Please design the hub that joins a vein needle to a blood tube holder. Datum: its flange's underside, z = 0, tubes upward.

- Below: male Luer slip, ISO 80369-7, tight at 3 bar.
- Holder: neck seats at z = 1.2; right-hand two-start thread, 6 mm across, lead 2.5, up to z = 6.
- Steel cannula, 0.9 mm outside, 0.6 bore, butt at z = -1.2; it must bear 54 N upward.
- Soft sleeve from z = 6, bore 1.7 up to z = 7, then 2.1; it must stay on.
- Carrying cap from below: rim at z = 0, bore 6.1, eight splines 0.8 wide at 45°, crests 5.1 across, ending in knife edges at z = -0.6. The hub enters at any angle, grips lightly and takes 150 N mm.
- Cover above: 7.6 bore round the flange; no contact.

It meets blood and ethylene oxide. 20 million a year; we cannot treat plastic surfaces today.

Medical polypropylene, injection moulded: cheap, and at home in the gas. Two side slides form keys, flange, thread and barb. The Luer cone, 3.96 mm at the tip and 8.5 long, lies unsplit in one mould half, so no parting line crosses the seal.

The cannula is glued over 8 mm: 54 N / (π × 1.06 × 8 mm²) = 2 MPa. Polypropylene needs plasma treatment for that, so a treatment station and a pull test come first. Three grooves key the epoxy. Below them a taper from 0.88 mm wedges the butt and keeps epoxy out of the blood.

A 2.5 mm barb behind a 2.0 mm neck holds the sleeve. Four keys, 1 mm wide, slide between the splines; their raked knife edges find the gaps, and their crests, 6.22 mm across at the flange, wedge in the 6.1 bore. The gate sits on a flat 0.3 mm deep, so its stub stays clear of the cover.

CAD program (FreeCAD, mm):

```python
"""Hub."""

import FreeCAD as App
import Part
from FreeCAD import Vector
from math import cos, radians, sin, tan

LEAD_IN = 0.2
DRAFT = 0.5
MOUTH_BORE = 6.1
POINT = 20
RAKE = 30
FLANGE_D, FLANGE_T = 7.0, 1.2
GATE_FLAT = 0.3  # on the flange, so that the gate's stub stays clear of the cover
BODY_D, BODY_LEN = 4.8, 6.0
KEYS, KEY_W, KEY_END_D, KEY_GRIP = 4, 1.0, 5.8, 0.12  # their crests wedge in the carrying cap's mouth
LUER_D, LUER_TAPER, LUER_LEN = 3.96, 0.06, 8.5  # ISO 80369-7 male Luer slip
THREAD_D, ROOT_D, THREAD_LEN = 6.0, 5.0, 4.8
STARTS, LEAD, CREST_W, FLANK = 2, 2.5, 0.3, 30
NECK_D, NECK_LEN, BARB_D, NOSE_D, BARB_LEN = 2.0, 1.2, 2.5, 1.9, 1.6
SEAT_D, SEAT_LEN, WELL_D, WELL_LEN = 1.0, 10.0, 1.3, 1.0  # glue seat and well
DAM_D, DAM_LEN = 0.88, 2.0  # the butt wedges here, which centres it and keeps the glue from the blood
RINGS, RING_D, RING_W, RING_PITCH = 3, 1.15, 0.6, 1.2  # grooves that key the cured glue to the hub
INLET_D, BORE_D, THROAT_D, THROAT_LEN = 2.2, 1.8, 0.7, 0.5
TIP_Z = -BODY_LEN - LUER_LEN
NECK_Z = FLANGE_T + THREAD_LEN
NOSE_Z = NECK_Z + NECK_LEN + BARB_LEN
SEAT_Z = NOSE_Z - SEAT_LEN
ORIGIN, AXIS = Vector(0, 0, 0), Vector(0, 0, 1)


def turned(points):
    """A solid of revolution about z from (diameter, z) points."""
    outline = Part.makePolygon([Vector(d / 2, 0, z) for d, z in points], True)
    return Part.Face(outline).revolve(ORIGIN, AXIS, 360)


def rims(body, *places):
    """The round edges at these (diameter, z) places."""
    return [edge for edge in body.Edges if isinstance(edge.Curve, Part.Circle) for d, z in places
            if abs(2 * edge.Curve.Radius - d) < 0.01 and abs(edge.Curve.Center.z - z) < 0.01]


def spread(length):
    """What the draft adds to a diameter over this length."""
    return 2 * length * tan(radians(DRAFT))


def make_blade(plane, root_w, top_w, length, depth):
    """A rib that rises from this plane's origin to a knife edge; the edge is raked, and leaves no flat to land on."""
    shoulder = length - top_w / 2 / tan(radians(POINT))
    points = [(-root_w / 2, 0), (root_w / 2, 0), (top_w / 2, shoulder), (0, length), (-top_w / 2, shoulder)]
    outline = Part.makePolygon([plane.multVec(Vector(x, y, 0)) for x, y in points], True)
    return Part.Face(outline).extrude(Vector(cos(radians(RAKE)), 0, sin(radians(RAKE))) * depth)


def make_thread():
    """Both starts of the holder thread, run out at a chamfer toward the nose."""
    r, pitch = THREAD_D / 2, LEAD / STARTS
    depth = (THREAD_D - ROOT_D) / 2 + 0.05  # the ridge is sunk a little into its core
    foot = CREST_W / 2 + depth * tan(radians(FLANK))
    path = Part.Wire(Part.makeHelix(LEAD, pitch, r))
    profile = Part.makePolygon([Vector(r - depth, 0, -foot), Vector(r, 0, -CREST_W / 2),
                                Vector(r, 0, CREST_W / 2), Vector(r - depth, 0, foot)], True)
    ridge = path.makePipeShell([profile], True, True)
    ridges = [ridge.rotated(ORIGIN, AXIS, 360 / STARTS * i).translated(Vector(0, 0, k * pitch))
              for k in range(round(NECK_Z / pitch) + 1) for i in range(STARTS)]
    core = Part.makeCylinder(ROOT_D / 2, 2 * NECK_Z).rotated(ORIGIN, AXIS, 45)
    return core.multiFuse(ridges).common(
        turned([(0, FLANGE_T), (FLANGE_D, FLANGE_T), (FLANGE_D, NECK_Z - pitch), (ROOT_D - 2 * LEAD_IN, NECK_Z),
                (0, NECK_Z)]))


def make_keys():
    """Their points find the gaps between the carrying cap's splines before their crests grip."""
    root = App.Placement(Vector(BODY_D / 2 - LEAD_IN, 0, 0),
                         App.Rotation(Vector(0, -1, 0), Vector(0, 0, -1), Vector(1, 0, 0), "ZXY"))
    key = make_blade(root, KEY_W, KEY_W, BODY_LEN, FLANGE_D - BODY_D)
    keys = [key.rotated(ORIGIN, AXIS, 360 / KEYS * i) for i in range(KEYS)]
    envelope = turned([(0, -BODY_LEN), (KEY_END_D, -BODY_LEN), (MOUTH_BORE + KEY_GRIP, 0), (0, 0)])
    # the envelope's seam lies between two keys
    return keys[0].multiFuse(keys[1:]).common(envelope.rotated(ORIGIN, AXIS, 180 / KEYS))


def make_bore():
    """Luer inlet, throat, dam, glue seat with its grooves, and well."""
    dam_z, well_z = SEAT_Z + DAM_LEN, NOSE_Z - WELL_LEN
    ring = turned([(0, -RING_W / 2), (SEAT_D, -RING_W / 2), (RING_D, 0), (SEAT_D, RING_W / 2), (0, RING_W / 2)])
    bore = turned([(0, TIP_Z), (INLET_D, TIP_Z), (BORE_D, SEAT_Z - 3 * THROAT_LEN), (THROAT_D, SEAT_Z - THROAT_LEN),
                   (THROAT_D, SEAT_Z), (DAM_D, SEAT_Z), (DAM_D + spread(DAM_LEN), dam_z), (SEAT_D, dam_z + LEAD_IN),
                   (SEAT_D + spread(well_z - dam_z), well_z), (WELL_D, NOSE_Z), (0, NOSE_Z)])
    return bore.multiFuse([ring.translated(Vector(0, 0, dam_z + (k + 1) * RING_PITCH)) for k in range(RINGS)])


barb_z = NECK_Z + NECK_LEN
# Luer cone, body, flange with the gate's flat, neck and barb
hub = turned([(0, TIP_Z), (LUER_D, TIP_Z), (LUER_D + LUER_TAPER * LUER_LEN, -BODY_LEN),
              (BODY_D - LEAD_IN / 2, -BODY_LEN), (BODY_D, 0), (FLANGE_D, 0), (FLANGE_D, FLANGE_T),
              (NECK_D, FLANGE_T), (NECK_D, barb_z), (BARB_D, barb_z), (BARB_D, barb_z + LEAD_IN),
              (NOSE_D, NOSE_Z), (0, NOSE_Z)])
hub = hub.rotated(ORIGIN, AXIS, 90)  # the flat takes away the flange's seam
hub = hub.cut(Part.makeBox(FLANGE_D, FLANGE_D, FLANGE_T, Vector(-FLANGE_D / 2, FLANGE_D / 2 - GATE_FLAT, 0)))
hub = hub.fuse(make_thread())
hub = hub.makeFillet(LEAD_IN, rims(hub, (LUER_D, TIP_Z), (BODY_D, 0), (NECK_D, NECK_Z)))
hub = hub.fuse(make_keys())
hub = hub.cut(make_bore())

result = hub
Part.show(result)
```
